The lowest note of a toy piano, C5 at 523 Hz, comes from a single sounding part that is struck by a hammer.

- Held at one end in a steel bar 16 mm thick, in a plain 3.1 mm hole. It goes in from the front, far end first, and must never work loose.
- Struck from below, 45 mm from the bar's rear face, by a plastic head of about 2.5 g, many thousands of times.
- Free room behind the bar: 285 mm. The next one is 13.6 mm to the side, and a soundboard lies 8 mm above the axis.
- Pitch within 10 cents, set before it is fitted.
- 20,000 a year.

I use a plain round rod of C45 steel, 3 mm thick, sounding in its third mode. That mode gives 9.82 x 0.00075 m x 5,120 m/s / L², or 547 Hz for L = 262.5 mm, which fits the room. The first mode would need a rod of only 64 mm.

A neck near the root brings the pitch down towards 523 Hz and is meant to soften the tone. It is also the weak spot: at 2.4 mm the section has half the bending strength of the full rod. So it is shallow and long, a smooth arc over 20 mm, starting 1 mm from the bar.

The butt is knurled to 3.2 mm over 15.5 mm, with a short lead, and bites into the 3.1 mm hole; the rest slides through.

The rod is cut from straightened wire 0.5 mm too long, so it starts flat. Grinding the tip then raises it to pitch in a test clamp.

The part in CadQuery (millimetres):

```python
"""Rod C5."""

import cadquery as cq

ROD_D, LONGEST_ROD, SEMITONE = 3, 262.5, 1.029  # the third mode sounds C5 to F7
NECK_D, NECK_FROM, NECK_LENGTH = 2.4, 1, 20  # long, to spread the strain of a hard blow
BUTT_D = 3.2
BUTT_LEAD = 0.5
BAR = 16


def free_length(n):
    return round(LONGEST_ROD / SEMITONE**n, 1)


def make_rod(n):
    """Along z, with z = 0 at the face of the bar."""
    return (
        cq.Workplane("XZ")
        .moveTo(0, -BAR)
        .lineTo(BUTT_D / 2, -BAR)
        .lineTo(BUTT_D / 2, -BUTT_LEAD)
        .lineTo(ROD_D / 2, 0)
        .lineTo(ROD_D / 2, NECK_FROM)
        # The ground profile
        .threePointArc((NECK_D / 2, NECK_FROM + NECK_LENGTH / 2), (ROD_D / 2, NECK_FROM + NECK_LENGTH))
        .lineTo(ROD_D / 2, free_length(n))
        .lineTo(0, free_length(n))
        .close()
        .revolve(360, (0, 0, 0), (0, 1, 0))
    )


result = make_rod(0)
```
